- Takes the solar wires from a rover's left and right side onto its front panel, and hands them to two leads that go inside.
- Datum: the camera's axis on the panel's outer face, which is metal and 30.6 mm wide.
- The leads pass the panel at 8.3 mm left and right, 18.5 mm up, in insulating bushes with a 3 mm bore.
- One solar wire, 1.3 mm thick, comes in from each side at 29.9 mm up, and is soldered on.
- A lens ring fills the panel out to a radius of 13 mm; a felt pad covers it from 27.1 mm up.
- A light sensor, 3 mm across and flush with the panel, sits 8.5 mm left of the camera's axis and 13.9 mm below it.
- Each wire carries up to 0.5 A at 7 V.
- Vacuum, strong heating and cooling, 40 g at launch.
- The rover has two, one above the lens and one below, turned half round. Four a year.

Between lens ring and felt there are 14.1 mm of height. A plate 9 mm high, centred 20.9 mm up, leaves 3.4 mm to the ring and 1.7 mm to the felt. The lower plate clears the light sensor by 1 mm. It is 25.5 mm long, so it stays 2.5 mm inside the panel's edges, and the wires can be soldered near its upper edge, 6 mm below the height at which they arrive.

I use circuit board, 1.6 mm FR4. It insulates the joints from the metal behind, takes solder where it carries copper, and can be bonded flat, so no screw comes near a live wire. A board shop makes four as readily as forty.

Two 1 mm holes lie 2.4 mm below the plate's middle, right over the bushes. A lead goes straight through, and its solder on the back ends inside a 3 mm bore and not on metal. There is a third hole in the middle, and two slits, 1 mm wide and 2.6 mm deep, in the upper edge. The corners are rounded to 0.8 mm.

Bare FR4 takes no solder, and would join no wire to its lead. So the plate has a copper land on the front at each side, from 5.5 to 9.5 mm out and from 4 mm above the plate's middle to 3.6 mm below it. The wire is soldered to its upper end, and the lead comes through its lower end. The two lead holes are plated, and measure 1 mm when finished. Their 2 mm pads on the back stay 0.5 mm inside the bushes' bore all round, so they touch no metal and the plate still lies flat. The middle hole has the metal panel right behind it, and stays free of copper and solder. The copper is only 0.035 mm thick, so the model leaves it out, and a note in the program gives its sizes for the board shop.

The model, in build123d:

```python
"""Terminal plate. The origin is the middle of its back, 20.9 mm above the camera's axis; y is up, and z points out of the panel."""

from build123d import *

PLATE_L = 25.5
PLATE_W = 9
PLATE_T = 1.6
PLATE_HOLES, PLATE_HOLE_D = [(x, -2.4) for x in (-8.3, 0, 8.3)], 1
PLATE_SLITS, PLATE_SLIT_W, PLATE_SLIT_L = (-4.6, 4.6), 1, 2.6
# Copper, 0.035 thick and not modelled: on the front a land at each side, 5.5 to 9.5 from the middle in x, and -3.6 to 4 in y.
# The outer holes are plated, 1 mm when finished, with 2 mm pads on the back; the middle hole has no copper on either side.


def plate_outline():
    with BuildSketch() as sketch:
        RectangleRounded(PLATE_L, PLATE_W, 0.8)
        with Locations(*[(x, PLATE_W / 2) for x in PLATE_SLITS]):
            SlotOverall(2 * PLATE_SLIT_L, PLATE_SLIT_W, rotation=90, mode=Mode.SUBTRACT)
    return sketch.sketch


outline = plate_outline()
with BuildPart() as plate:
    with BuildSketch():
        add(outline)
        with Locations(*PLATE_HOLES):
            Circle(PLATE_HOLE_D / 2, mode=Mode.SUBTRACT)
    extrude(amount=PLATE_T)

result = plate.part
```
